A lift carriage has two horizontal beams, one 300 mm above the other. They carry two forward-reaching arms. Design the beam, 80 a year. Positions are from its middle.

- Rail pads for the arms, 540 mm long and 80 mm high, are welded to its front face, centred at 1,298 mm each side.
- Side plates hold it fore and aft at 1,426 mm.
- Uprights 80 mm wide join the beams at 0 and 1,340 mm. The outer ones hang from the lift chains.
- Side frames stand 1,620 mm out. End plates and running clearance need 15 mm of that.
- Fixed rails pass 128 mm behind the front face.

With a full stack, each arm pulls the upper beam forward with 18.5 kN at 1,085 mm, and pushes the lower one back equally. It also puts 2.1 kN downward on each beam there.

The large load is horizontal, with a smaller one downward, so a square tube suits. The rail pads need a flat 80 mm face. A 100 x 100 x 4 mm tube has 84 mm between its corner radii, and leaves 28 mm to the rails behind.

The horizontal force acts 341 mm inside the side plate: 18.5 x 0.341 = 6.3 kN m, constant between the arms. On 45.3 cm³ this gives 139 MPa. The downward load, 255 mm inside the chain, adds 12 MPa. About 150 MPa would leave little over for shocks in S235, so the beam is S355.

It is sawn to 3,200 mm, which leaves 20 mm at each end for the end plate and clearance. The only hole is a 5 mm vent underneath, 90 mm from one end, because both ends are welded shut. The carriage is powder coated after welding.

CAD program (build123d, mm):

```python
"""Carriage beam."""

from build123d import *

Y = Vector(0, 1, 0)
Z = Vector(0, 0, 1)
VENT_D = 5
VENT_FROM_END = 90
CARRIAGE_TUBE = (100, 100, 4)
CARRIAGE_L = 3200


def box_section(section, plane):
    """Cold-formed hollow section, its corners twice the wall."""
    w, h, wall = section
    with BuildSketch(plane) as sketch:
        RectangleRounded(w, h, 2 * wall)
        RectangleRounded(w - 2 * wall, h - 2 * wall, wall, mode=Mode.SUBTRACT)
    return sketch.sketch


def bosses(points, way, d, depth, mode=Mode.ADD):
    with Locations(*[Plane(origin=point, z_dir=way).location for point in points]):
        Cylinder(d / 2, depth, align=(Align.CENTER, Align.CENTER, Align.MIN), mode=mode)


def holes(points, way, d, depth):
    bosses(points, way, d, depth, Mode.SUBTRACT)


def closed_tube(section, plane, long):
    """A length that is welded shut, with its vent underneath, or at the back of a post."""
    side = Y if plane == Plane.XY else -Z
    extrude(box_section(section, plane), long / 2, both=True)
    holes([side * (section[1] / 2) - plane.z_dir * (long / 2 - VENT_FROM_END)], -side, VENT_D, section[2])


section = CARRIAGE_TUBE
plane = Plane.YZ
long = CARRIAGE_L

with BuildPart() as tube:
    closed_tube(section, plane, long)

result = tube.part
```
